The road wheel of a small robot sits on this rotating shaft, which also takes the last gear reduction. Measure along the shaft from the gearbox's middle. Two 5.5 mm bores carry it, at -9.9 to -6.9 and 7.1 to 9.9 mm; the upper bore's boss is 7.8 mm across. A compound gear with a 5.5 mm bore idles on it from -1 to 4.7 mm. The driving pinion, 12 teeth of module 0.5 shifted +0.3, lies 11.25 mm off the axis at 4.4 to 8 mm and must be slowed 2.67:1. Both ends, 18.4 mm out, need the TT section: 5.4 mm with 3.7 mm across flats, over 8 mm. The wheel puts 4.2 N on it at 28.5 mm, and a stall 0.09 N m. Quantity: 40,000 a year.

Gear and shaft are one acetal moulding, so no joint between them has to carry the 0.09 N m. The reduction sets 32 teeth; shifted +0.2, they fit the 11.25 mm centres.

The gear lies at 4.8 to 8 mm, just above the idling gear. The upper bearing starts at 7.1 mm, so the gear's top has a recess 12.4 mm wide and 1 mm deep for that boss. This keeps the full 3.2 mm face at the teeth without shortening the bearing.

The flats are 8.2 mm long and start just outside the bearings. There the wheel's load bends the shaft with 4.2 x 18.3 = 77 N mm, about 8 MPa on the flatted section.

A solid 5.4 mm bar would sink as it cools, so tapered cores of 1.9 mm enter from both ends and leave a 3 mm web in the middle. The mould opens along the shaft: slides from the side could not reach the journal inside the gear's recess. From the gear outward the shaft never gets wider, so nothing catches, and acetal shrinks by about 2% away from the steel round it. The journals and flats can then stay free of draft.

The part in CadQuery (millimetres):

```python
"""Output shaft."""

import math
import cadquery as cq

SIDES = (-1, 1)
LEAD_IN = 0.3
SHAFT_D, SHAFT_FLATS, SHAFT_HALF, SHAFT_FLAT_L = 5.4, 3.7, 18.4, 8.2  # TT gearmotor shaft with two flats
SHAFT_CORE, SHAFT_WEB = 1.9, 3
MODULE = 0.5
PRESSURE = 20
BACKLASH = 0.08
ADDENDUM, DEDENDUM = 1.1, 1.35  # in modules
OUTPUT_WHEEL = (32, 0.2, 4.8, 8)
WHEEL_RECESS_D, WHEEL_RECESS_Z = 12.4, 7  # the cover's bearing reaches into the output wheel


def tan(degrees):
    return math.tan(math.radians(degrees))


def polar(radius, degrees):
    return radius * math.cos(math.radians(degrees)), radius * math.sin(math.radians(degrees))


def spur(teeth, shift, bottom, top):
    """A toothed disc: involute teeth with fully rounded roots, and a gap on +x."""
    pitch, step = MODULE * teeth / 2, 360 / teeth
    base, root = pitch * math.cos(math.radians(PRESSURE)), pitch + MODULE * (shift - DEDENDUM)
    tip = pitch + MODULE * (shift + ADDENDUM)
    thickness = MODULE * (math.pi / 2 + 2 * shift * tan(PRESSURE)) - BACKLASH / 2

    def roll(radius):
        return math.acos(min(base / radius, 1))

    def half_angle(radius):
        return math.degrees(thickness / (2 * pitch) + tan(PRESSURE) - math.radians(PRESSURE) - math.tan(roll(radius)) + roll(radius))

    foot = root  # where the root's rounding runs into the flank
    for _ in range(12):
        gap = math.radians(step / 2 - half_angle(foot))
        lean = gap + roll(foot)
        foot = (root + foot * math.sin(gap) * (1 - math.sin(lean)) / math.cos(lean)) / math.cos(gap)
    middle = (foot + tip) / 2

    outline = cq.Workplane("XY", origin=(0, 0, bottom)).moveTo(*polar(foot, step / 2 - half_angle(foot)))
    for k in range(teeth):
        angle = (k + 0.5) * step
        outline = (
            outline
            .threePointArc(polar(middle, angle - half_angle(middle)), polar(tip, angle - half_angle(tip)))
            .lineTo(*polar(tip, angle + half_angle(tip)))
            .threePointArc(polar(middle, angle + half_angle(middle)), polar(foot, angle + half_angle(foot)))
            .threePointArc(polar(root, angle + step / 2), polar(foot, angle + step - half_angle(foot)))
        )
    return outline.close().extrude(top - bottom)


recess = cq.Solid.makeCone(
    WHEEL_RECESS_D / 2 - LEAD_IN, WHEEL_RECESS_D / 2, OUTPUT_WHEEL[3] - WHEEL_RECESS_Z, pnt=cq.Vector(0, 0, WHEEL_RECESS_Z)
)
wheel = spur(*OUTPUT_WHEEL).cut(cq.Workplane(obj=recess))

flats = (
    cq.Workplane("XY")
    .pushPoints([(0, side * (SHAFT_FLATS + SHAFT_D) / 2, end * SHAFT_HALF) for side in SIDES for end in SIDES])
    .box(SHAFT_D, SHAFT_D, 2 * SHAFT_FLAT_L)
)
shaft = (
    cq.Workplane("XY")
    .circle(SHAFT_D / 2)
    .extrude(SHAFT_HALF, both=True)
    .faces("<Z or >Z")
    .edges()
    .chamfer(LEAD_IN)
    .cut(flats)
    .union(wheel)
)
for end in SIDES:  # cored from both ends
    core = cq.Solid.makeCone(
        SHAFT_CORE / 2 - 0.17,
        SHAFT_CORE / 2,
        SHAFT_HALF - SHAFT_WEB / 2,
        pnt=cq.Vector(0, 0, end * SHAFT_WEB / 2),
        dir=cq.Vector(0, 0, end),
    )
    shaft = shaft.cut(cq.Workplane(obj=core))

result = shaft
```
